Outer shell of a toy robot's left shin. With the inner shell it carries the 8 N of the robot from knee to ankle when one foot bears it all. Datum: leg's middle at hip height; x back, y up, z outward; mm.

The inner shell meets it at z = 0; two 2.6 screws come from inside into bosses of this shell, whose ends stand at (1.5, −118.5, 9) and (1.5, −135.5, 10). The knee block's side is at z = 14.5, with 4.05 holes at (0, −80) and (0, −96); it must sit rigidly.

The ankle block, which tapers to z = 16.7 at its pins and stands out to 18.2 below y = −158.5, swings 8 degrees each way on a 3 mm pin at (−7, −151) that ends at z = 19.5. A second 3 mm pin of the block, also to z = 19.5, rides from (11.2, −150.5) to (10.4, −145.5); the swing must end there. Between knee and ankle a moving link needs x = 5.8 to 12 out to z = 4, with wires ahead of the screws. Colour is red. 100,000 a year.

Knee, ankle and stops all ask for features that point inwards, so a half shell that draws along z can carry every one of them without slides. It is injection moulded in ABS, which takes the red spray, with 1.6 mm walls.

Two 4 mm pegs enter the knee block. Each stands on a wider shoulder that meets the block's side, so the joint can't rock. The pegs are cored, so the outside sinks less over them. As drawn, sinks will still show in the red paint: the shelves and the rings round the cores are at least as thick as the wall, and 2.8 to 3.1 mm of plastic lies between the holes of the screw and ankle bosses and the outside. Before it is made, those three holes must go on to 1.6 mm from the outside, and a groove 0.5 mm deep and 1 mm wide must run in the wall round the foot of each boss, peg and shelf.

The ankle pin turns in a boss with a 3.1 mm blind hole, 2.8 mm deep, that ends at z = 19.7 and has a lead-in for assembly. Two shelves, 1.6 mm thick, stand above and below the second pin's path and end the swing at 8 degrees.

The screw bosses, 5.2 mm across at their ends, stay ahead of the link. Top and bottom are cut to curves that leave the knee and ankle free, and raised panels shape the front.

CAD program (build123d, mm):

```python
"""Left shin outer."""

import math
from bisect import bisect
from functools import cache
from itertools import accumulate
from build123d import *

HIP_Z, KNEE_Z, ANKLE_Z = 211, 124, 60
STRIDE = 8
WALL = 1.6
DRAFT = 1
RIB_DRAFT = 0.75
PLAY = 0.1  # a side, where a piece is trapped
PILOT, PILOT_DEEP, BOSS, CLEAR = 2.15, 7.5, 5.2, 2.8  # pilots at their mouths
WELL, TUBE, WELL_FLOOR, NEST = 5.3, 7.4, 2, 0.8
PATTERN_PLAY = 0.4  # more room at all screws of a pattern but the one that locates, since two mouldings shrink unlike between them
PIVOT_Y, LINK_Y, LINK_RISE = -7, 11, 3  # the hip and ankle axes; the link's pins behind and above them
LINK_SPAN = LINK_Y - PIVOT_Y
PIN_WAY = [LINK_SPAN * math.sin(math.radians(a)) + LINK_RISE * math.cos(math.radians(a)) for a in (-STRIDE, STRIDE)]  # a link pin's heights at the ends of the stride
ANKLE_PIN = (3, 39)
RUN, SNUG = 0.1, 0.05  # on the diameter, where a pin turns; the gap at a peg's shoulder and between a pin and its stop
SHIN_SCREWS = [(1.5, -118.5, 9), (1.5, -135.5, 10)]
SHIN = ((-72, -13, 17.5, 20, 20, 3.6), (-78, -17.3, 18.5, 21.7, 21.7, 3.6), (-89, -20.3, 19.5, 22.8, 22.8, 3.6), (-105, -19, 17.5, 21, 21, 3.3), (-120, -17.5, 16, 19.3, 19.3, 3.2),
        (-135, -18.8, 18.5, 20.5, 20.5, 3.6), (-148, -20.8, 22, 22.5, 22.5, 4.2), (-172, -20.8, 23.5, 23.3, 23.3, 4.2))
SHIN_TOP = [(-30, -74.5, 0), (-12, -74.5, 2), (-10.5, -81, 0.6), (-4, -75.5, 9), (10, -75.5, 10), (16.5, -86, 5), (30, -90, 0), (30, -60, 0), (-30, -60, 0)]
SHIN_FOOT = [(30, -143, 0), (18.7, -146, 1.5), (18, -163, 11), (2, -167.5, 12), (-8.5, -159.5, 12), (-15.5, -146, 1), (-30, -146, 0), (-30, -180, 0), (30, -180, 0)]
SHIN_PANEL = [(0, -129), (6, -127.5), (10, -118), (13.5, -100), (16.5, -84), (15, -70), (0, -66)]
SHIN_ARCH = [(0, -133.5), (8, -135.5), (14.5, -141), (17, -150), (9, -156), (0, -157)]
KNEE_LINE = -93.5
KNEE_HALF = 14.5
KNEE_PEGS = (-9, 7)
LEG_PEG = 4
ANKLE_HALF = 17
SUB = Mode.SUBTRACT


def lean(length, draft):
    return abs(length) * math.tan(math.radians(draft))


def both(half):
    """A whole outline from its right half."""
    return [*half, *((-p[0], *p[1:]) for p in half[::-1] if p[0])]


def outline(points, z=0, inset=0, smooth=False):
    """A closed wire through corners (x, y, radius), or a smooth one, moved in by inset."""
    spots = [Vector(p[0], p[1], z) for p in points]
    turn = math.copysign(1, sum(a.cross(b).Z for a, b in zip(spots, spots[1:] + spots[:1])))
    corners = []
    for k, p in enumerate(points):
        a, b = (spots[k] - spots[k - 1]).normalized(), (spots[(k + 1) % len(spots)] - spots[k]).normalized()
        spot = spots[k] + Vector(0, 0, turn).cross(a + b) * (inset / ((a + b).length if smooth else 1 + a.dot(b)))
        r = max(p[2] - inset * turn * math.copysign(1, a.cross(b).Z), 0.1) if len(p) > 2 and p[2] else 0
        reach = r * math.tan(math.radians(a.get_angle(b) / 2))
        corners.append((spot - a * reach, spot + (b - a).normalized() * (math.hypot(r, reach) - r), spot + b * reach) if r else (spot,))
    if smooth:
        steps = accumulate((b - a).length ** 0.7 for a, b in zip(spots, spots[1:] + spots[:1]))
        return Wire([Edge.make_spline([c[0] for c in corners], periodic=True, parameters=[0, *steps])])
    edges = []
    for here, after in zip(corners, corners[1:] + corners[:1]):
        edges += [Edge.make_three_point_arc(*here)] if len(here) == 3 else []
        edges.append(Edge.make_line(here[-1], after[0]))
    return Wire(edges)


def prism(points, z0, z1, draft=DRAFT, inset=0, smooth=False):
    """An outline drawn from z0 to z1. It narrows on the way by its draft, or widens if that is negative."""
    return Solid.make_loft([outline(points, z0, inset, smooth), outline(points, z1, inset + lean(z1 - z0, draft), smooth)], ruled=True)


def oblong(x0, x1, y0, y1, r=0):
    return [(x0, y0, r), (x1, y0, r), (x1, y1, r), (x0, y1, r)]


def slab(x0, x1, y0, y1, z0, z1, draft=DRAFT, r=0, inset=0):
    return prism(oblong(x0, x1, y0, y1, r), z0, z1, draft, inset)


def rod(d, z0, z1, at=(0, 0), draft=RIB_DRAFT):
    """A round boss or pin, d across at z0."""
    start = Plane((*at, z0), x_dir=(0.8, 0.6, 0), z_dir=(0, 0, z1 - z0))
    return Solid.make_cone(d / 2, d / 2 - lean(z1 - z0, draft), abs(z1 - z0), start) if draft else Solid.make_cylinder(d / 2, abs(z1 - z0), start)


def hull_section(y, x0, x1, back, front, n, side, past, slope, fall):
    """The outline across a limb at height y. n is 2 for an ellipse and 6 for nearly a square; both halves lean in from the seam, and fall drafts an end."""
    x, half, base, edges = (x0 + x1) / 2, (x1 - x0) / 2, -side * past, []
    for way, depth in ((1, front), (-1, back)):
        if side == -way:
            edges.append(Edge.make_line((x1, y, base), (x0, y, base)))
            continue
        high = way * depth - base
        tilt = min(slope * abs(high), 0.6 * half)
        turns = [k * math.pi / 240 for k in range(241)]
        rise = [math.sin(t) ** (2 / n) if 0 < k < 240 else 0 for k, t in enumerate(turns)]
        fine = [(x + (half - tilt * r) * math.copysign(abs(math.cos(t)) ** (2 / n), math.cos(t)), y, base + high * r) for t, r in zip(turns, rise)]
        run = [0, *accumulate(map(math.dist, fine, fine[1:]))]
        spots = [(bisect(run, s := run[-1] * k / 14) - 1, s) for k in range(1, 14)]
        points = [fine[0], *(tuple(a + (b - a) * (s - run[i]) / (run[i + 1] - run[i]) for a, b in zip(fine[i], fine[i + 1])) for i, s in spots), fine[-1]]
        ends = [Vector(-tilt, 0, sign * high).normalized() * (run[-1] / 14) for sign in (1, -1)]
        edges.append(Edge.make_spline([Vector(p) for p in points], ends, parameters=list(range(15)), scale=False))
    return Wire(edges).rotate(Axis((0, y, 0), (1, 0, 0)), side * fall)


def closed_end(row, depth, how):
    """Rows that close an end over depth: "flat" with an edge of that radius, or "round" as seen from the front."""
    y, x0, x1, back, front, n = row
    x, rows = (x0 + x1) / 2, []
    for f in (0.12, 0.2, 0.3, 0.4, 0.5, 0.6, 0.7, 0.8, 0.87, 0.93, 0.97, 1):
        wide, deep, edge = (1, 1, abs(depth) * (1 - f)) if how == "flat" else (f, 1 - 0.53 * (1 - f), 0)
        rows.append((y + depth * (1 - math.sqrt(1 - f * f)), x + (x0 - x) * wide + edge, x + (x1 - x) * wide - edge, back * deep - edge, front * deep - edge, n))
    return rows


def evened(rows, count):
    """Rows at even steps, on curves that pass through the given ones without overshooting."""
    steps = [math.hypot(b[0] - a[0], max(abs(v - u) for u, v in zip(a[1:5], b[1:5]))) for a, b in zip(rows, rows[1:])]
    rates = [[(v - u) / h for u, v in zip(a, b)] for a, b, h in zip(rows, rows[1:], steps)]
    slopes = [rates[0], *([2 * p * q / (p + q) if p * q > 0 else 0 for p, q in zip(a, b)] for a, b in zip(rates, rates[1:])), rates[-1]]
    out = []
    for i in range(count):
        s, k = i * sum(steps) / (count - 1), 0
        while k < len(steps) - 1 and s > steps[k]:
            s, k = s - steps[k], k + 1
        t, h = s / steps[k], steps[k]
        out.append([(1 + 2 * t) * (1 - t) ** 2 * a + t * (1 - t) ** 2 * h * p + t * t * (3 - 2 * t) * b + t * t * (t - 1) * h * q
                    for a, b, p, q in zip(rows[k], rows[k + 1], slopes[k], slopes[k + 1])])
    return out


@cache
def hull(rows, side, inset=0, ends=(None, None)):
    """A smooth half body (side 1 or -1; 0 is the whole) lofted down through rows. An inset one runs out past the seam and past open ends."""
    def slope(among, k, i):
        a, b = among[max(k - 1, 0)], among[min(k + 1, len(among) - 1)]
        return (b[i] - a[i]) / (b[0] - a[0])

    rows = [(r[0], *(r[i] + inset * math.hypot(1, slope(rows, k, i)) * (1 if i == 1 else -1) for i in range(1, 5)), r[5]) for k, r in enumerate(rows)]
    for way, end in zip((-1, 1), ends):
        first, *rest = rows[::-way]
        first = (first[0] + way * (inset if end else -0.5 * (inset > 0)), *first[1:])
        rows = ((closed_end(first, way * max(end[0] - inset, 1), end[1]) if end else [first]) + rest)[::-way]
    rows = evened(rows, 30 if any(ends) else 14)
    steep = [min(math.hypot(1, max(abs(slope(rows, k, 1)), abs(slope(rows, k, 2)))), 4) for k in range(len(rows))]
    top, low = (RIB_DRAFT if end and end[1] == "flat" else 0 for end in ends)
    falls = [top - (top + low) * (rows[0][0] - r[0]) / (rows[0][0] - rows[-1][0]) for r in rows]
    body = Solid.make_loft([hull_section(*r, side, 0.5, lean(s, 1.5), fall) for r, s, fall in zip(rows, steep, falls)])
    return body & half(side) if side and inset <= 0 else body


FAR = 60  # beyond any shell
FROM_AHEAD = Plane((0, 0, 0), x_dir=(0, 0, 1), z_dir=(-1, 0, 0))  # the front view, in the shell's own axes


def hollow(rooms, fittings, side):
    """Cores a half shell out and leaves its bosses and ribs standing, also where they reach past the seam."""
    for room in rooms:
        near = [f for f in fittings if f.bounding_box(optimal=False).overlaps(room.bounding_box(optimal=False))]
        add(room.cut(*near) if near else room, mode=SUB)
    past = slab(-200, 200, -200, 200, 0, -side * FAR, 0)
    proud = [f & past for f in fittings if min(side * v.Z for v in f.vertices()) < -0.01]
    if proud:
        add(proud)


def screw_posts(spots, side):
    """Screws go in from -z: through a tube in that half, which nests over a boss in the other at (x, y, z)."""
    return [rod(BOSS, z, FAR, (x, y), -RIB_DRAFT) if side > 0 else rod(TUBE, z + NEST, -FAR, (x, y), -RIB_DRAFT) for x, y, z in spots]


def nest(play, along=None):
    """A tube's socket for its boss; a slot if it has a direction."""
    if along is None:
        return rod(WELL + play, 0, 1, draft=0)
    with BuildPart() as slot:
        with BuildSketch():
            SlotOverall(WELL + play, WELL, math.degrees(math.atan2(along[1], along[0])))
        extrude(amount=1)
    return slot.part


def screw_holes(spots, side, on_pivot=False):
    """The first nest locates, unless a limb's pivot does; the next is a slot that points at it, and the others are free."""
    datum = (0, 0) if on_pivot else spots[0]
    for n, (x, y, z) in enumerate(spots, on_pivot):
        if side > 0:
            yield rod(PILOT, z - 1, z + PILOT_DEEP, (x, y))
        else:
            play = PATTERN_PLAY * (n > 0)
            socket = Pos(x, y, z) * nest(play, (x - datum[0], y - datum[1]) if n == 1 else None)
            yield rod(WELL, z - WELL_FLOOR, -FAR, (x, y), -RIB_DRAFT) + rod(CLEAR + play, z + 0.1, z - 3, (x, y), 0) + socket


def drill(*holes):
    add([h for group in holes for h in ([group] if isinstance(group, (Solid, Compound)) else group)], mode=SUB)


def rib(x0, x1, y0, y1, side, tip=0):
    """A rib that runs outwards from its tip into the shell's wall."""
    return slab(min(x0, x1), max(x0, x1), y0, y1, side * tip, side * FAR, -RIB_DRAFT)


def half(side):
    return slab(-200, 200, -200, 200, 0, side * FAR, 0)


def leg_peg(at, side, face):
    """A cored peg on a shoulder; it enters a wall at face."""
    return rod(LEG_PEG + 1.4, side * (face + SNUG), side * FAR, at, -RIB_DRAFT) + rod(LEG_PEG, side * (face + 1), side * (face - 1.6), at, 0) + \
        rod(LEG_PEG, side * (face - 1.6), side * (face - 2), at, 45) - rod(LEG_PEG - 2, side * (face - 3), side * (face + 6), at)


@cache
def shin_half(side):
    ankle, d, face = (PIVOT_Y, ANKLE_Z - HIP_Z), ANKLE_PIN[0], ANKLE_HALF - PLAY
    pegs = [*(leg_peg((0, KNEE_Z - HIP_Z + y), side, KNEE_HALF) for y in KNEE_PEGS), rod(d + 3.4, side * face, side * FAR, ankle, -1.5)]
    low, high = (ankle[1] + y + s * (d / 2 + SNUG) for y, s in zip(PIN_WAY, (-1, 1)))
    stops = [rib(LINK_Y - 3.5, LINK_Y + 3, y, y + WALL, side, face + 0.2) for y in (low - WALL, high)]  # the link's pin ends the ankle's travel on these
    socket = rod(d + RUN, side * face, side * (ANKLE_PIN[1] / 2 + 0.2), ankle, 0) + rod(d + RUN + 2.6, side * (face - 1), side * (face + 0.3), ankle, 45)
    line = slab(-FAR, 0, KNEE_LINE - 0.7, KNEE_LINE, -side, side * 30, -RIB_DRAFT)  # under the knee cap
    with BuildPart() as shell:
        add(hull(SHIN, side))
        add([hull(SHIN, side, -0.7) & (FROM_AHEAD * prism(both(panel), 8, 30, 0, smooth=True) - line) for panel in (SHIN_PANEL, SHIN_ARCH)])
        hollow([hull(SHIN, side, WALL)], [*screw_posts(SHIN_SCREWS, side), *pegs, *stops], side)
        drill(screw_holes(SHIN_SCREWS, side), [prism(cut, -side, side * 30, -RIB_DRAFT) for cut in (SHIN_TOP, SHIN_FOOT)], socket)
    return shell.part


result = shin_half(1)
```
